- Rear axle of a push-along toy car: it carries two wheels and passes their torque to a slip clutch.
- All positions are y, measured along the axle from the car's middle.
- Wheel hubs: pressed on from both ends, plastic bores of 2.27 mm, from y ±31 to a step at ±37. The tread's middle is at ±35.8.
- Plain bearings: 2.45 mm bore, y ±26.9 to ±29.9.
- Clutch: plastic, 2.57 mm bore, y -7.2 to -4.4. It goes on from the negative end and must stay exactly there.
- A gear runs loose on the axle from y -3.7 to 1, bore 2.45 mm. Between clutch and gear a room 3.7 mm across is free.
- Loads: 35 N up at each wheel; 55 N mm at the clutch.
- Damp hands, dusty floors, no oil after assembly.
- 300,000 a year.

The bearings and the loose gear set the rod at 2.3 mm. Each wheel overhangs its bearing by 5.9 mm, so 35 × 5.9 = 207 N mm, or about 170 MPa. Drawn low-carbon steel takes that, and zinc plating keeps off rust.

The clutch is the awkward part, because it has to pass the knurl that grips the hub before it reaches its own place. On a plain rod that knurl would scrape its bore. So its seat is thicker, 2.6 mm against the clutch's 2.57, and it grips only there. A collar, 3.4 mm across and 0.6 mm wide, stops it at y -4.4 and still clears the room beside the gear.

Seat and collar are upset from the wire between two dies, which wastes no metal and takes seconds; turning 300,000 rods down from 3.4 mm would be slow. The axle is 74 mm long, so its ends meet the steps in the hubs. Both ends are pointed to start the press.

The part in OpenSCAD (millimetres):

```openscad
// Drive axle, drawn along z from the car's middle; +z is the car's -y, so the clutch's seat lies at positive z.
//
// It is knurled where the hubs and the clutch are pressed on; the knurls stand 0.05 proud all round and aren't drawn.

$fn = 96;

lead_in = 0.3;  // length of the cone that leads the clutch on to its seat
axle_d = 2.3;
axle_l = 74;
pin_point = 0.3;
clutch_w = 2.8;
clutch_seat_d = 2.6;
axle_collar_d = 3.4;
axle_collar_t = 0.6;
drum_y = [-7.2, -3.7];

// (radius, z) from end to end.
function axle_profile(middle) =
    let (r = axle_d / 2, end = axle_l / 2)
    concat(
        [[0, -end], [r - pin_point, -end], [r, pin_point - end]],
        middle,
        [[r, end - pin_point], [r - pin_point, end], [0, end]]
    );

// The clutch passes over the hub's knurl untouched, and is pressed on a thicker seat up to a collar
function drive_axle_profile() =
    let (
        r = axle_d / 2,
        seat = clutch_seat_d / 2,
        collar = axle_collar_d / 2,
        start = -drum_y[0],
        stop = start - clutch_w
    )
    axle_profile([
        [r, stop - axle_collar_t],
        [collar, stop - axle_collar_t],
        [collar, stop],
        [seat, stop],
        [seat, start],
        [r, start + lead_in]
    ]);

rotate_extrude()
    polygon(drive_axle_profile());
```
